One hundred of these sheets, 80,000 a year, make the 50 mm long iron of a six-pole servo motor's stator, with 0.89 mWb a pole at up to 210 Hz. About the common axis, a rotor 56 mm across turns inside, and outside is an aluminium body with a 100 H7 bore that goes on hot and must still grip at 120 °C; a 4 mm pin at the bottom of that bore reaches in to 48.5 mm from the axis and sets the angle. Eighteen coil sides, one every 20° and each of 64 wires 0.85 mm thick with 0.25 mm insulation round it, must be drawn in from the bore, and the stack is welded along its outside and has to pass on 13.5 Nm.

Alternating flux calls for thin silicon steel: M400-50A, 0.5 mm. At 80,000 a year a progressive die pays, and it makes every sheet alike.

- The rim is 100.18 mm. The body expands 11.4e-6 per kelvin more than steel, so at 120 °C 0.11 of the 0.18 mm is lost and the rest still grips.
- The bore of 57 mm leaves 0.5 mm to the rotor.
- Teeth are parallel, 5.4 mm wide. Three carry a pole: 0.89 mWb / (3 × 5.4 × 50 mm²) = 1.1 T on average, about 1.7 T at the peak.
- The ring behind the slots is 6.6 mm deep and carries half a pole's flux at 1.35 T.
- The pear-shaped slots have about 90 mm² for 36 mm² of copper, and a 2.5 mm mouth for the wires.
- A 4.2 mm notch clears the pin. Six round grooves keep the weld beads below the rim. All lie behind teeth, where the iron is deepest.

CAD program (FreeCAD, mm):

```python
"""Stator lamination."""

import math
import FreeCAD as App
import Part
from FreeCAD import Vector

DOWEL_D = 4
STATOR_SEAT = 100
SHEET_T = 0.5
SHRINK = 0.18  # the tube goes on at 160 C; at the top of its H7 it grips up to 147 C, and holds over 200 Nm at 120 C
STATOR_D, STATOR_BORE = STATOR_SEAT + SHRINK, 57
SLOTS = 18
SLOT_PITCH = 360 / SLOTS
TOOTH_W, SLOT_MOUTH, SLOT_TOP, SLOT_BOTTOM = 5.4, 2.5, 29.4, 43.5
SLOT_CENTRE = (SLOT_BOTTOM + TOOTH_W / 2) / (1 + math.sin(math.radians(SLOT_PITCH / 2)))  # of its round bottom
SLOT_ROUND = SLOT_BOTTOM - SLOT_CENTRE
PUNCH_RADIUS = 0.25
SEAMS, SEAM_R, SEAM_DEPTH = 6, 2, 1  # grooves for the stack's weld seams
NOTCH_W, NOTCH_FLOOR = DOWEL_D + 0.2, 48.2  # the pin's keyway, open through the whole stack

ORIGIN, Z = Vector(0, 0, 0), Vector(0, 0, 1)


def polar(r, angle):
    return r * math.cos(math.radians(angle)), r * math.sin(math.radians(angle))


def upright_edges(shape):
    return [e for e in shape.Edges if abs(e.CenterOfMass.z - SHEET_T / 2) < 1e-6]


def stator_blank():
    """The lamination's rim: grooves for the weld seams behind every third tooth, and the notch."""
    blank = Part.makeCylinder(STATOR_D / 2, SHEET_T).rotated(ORIGIN, Z, -90)  # its seam edge falls in the notch
    groove = Part.makeCylinder(SEAM_R, SHEET_T, Vector(STATOR_SEAT / 2 + SEAM_R - SEAM_DEPTH, 0, 0))
    grooves = [groove.rotated(ORIGIN, Z, SLOT_PITCH / 2 + i * 360 / SEAMS) for i in range(SEAMS)]
    notch = Part.makeBox(NOTCH_W, NOTCH_W, SHEET_T, Vector(-NOTCH_W / 2, -NOTCH_FLOOR - NOTCH_W, 0))
    notch = notch.makeFillet(PUNCH_RADIUS, upright_edges(notch))
    return blank.cut(grooves + [notch])


def slot_leg(inset, top):
    """A slot's flank between parallel teeth, inset from the iron: its ends (u, v) at top and at the round bottom."""
    lean = math.radians(SLOT_PITCH / 2)
    du, dv = polar(SLOT_ROUND - inset, 90 + SLOT_PITCH / 2)
    return (top, dv - (SLOT_CENTRE + du - top) * math.tan(lean)), (SLOT_CENTRE + du, dv)


def slot_room(inset, top, top_radius):
    """The pear-shaped room of the slot on +X, from top outward."""
    (u0, v0), (u1, v1) = slot_leg(inset, top)
    a, b, c, d = Vector(u1, v1, 0), Vector(u0, v0, 0), Vector(u0, -v0, 0), Vector(u1, -v1, 0)
    wire = Part.Wire([
        Part.LineSegment(a, b).toShape(),
        Part.LineSegment(b, c).toShape(),
        Part.LineSegment(c, d).toShape(),
        Part.Arc(d, Vector(SLOT_BOTTOM - inset, 0, 0), a).toShape(),
    ])
    room = Part.Face(wire).extrude(Vector(0, 0, SHEET_T))
    return room.makeFillet(top_radius, [e for e in upright_edges(room) if abs(e.CenterOfMass.x - top) < 1e-6])


def slot():
    """With its mouth into the bore."""
    mouth = Part.makeBox(4, SLOT_MOUTH, SHEET_T, Vector(SLOT_TOP - 2, -SLOT_MOUTH / 2, 0))
    shape = slot_room(0, SLOT_TOP, PUNCH_RADIUS).fuse(mouth).removeSplitter()
    corners = [e for e in upright_edges(shape)
               if abs(e.CenterOfMass.x - SLOT_TOP) + abs(abs(e.CenterOfMass.y) - SLOT_MOUTH / 2) < 1e-6]
    return shape.makeFillet(PUNCH_RADIUS, corners)


sheet = stator_blank().cut(Part.makeCylinder(STATOR_BORE / 2, SHEET_T))
one_slot = slot()
sheet = sheet.cut([one_slot.rotated(ORIGIN, Z, i * SLOT_PITCH) for i in range(SLOTS)])

result = sheet.removeSplitter()
Part.show(result)
```
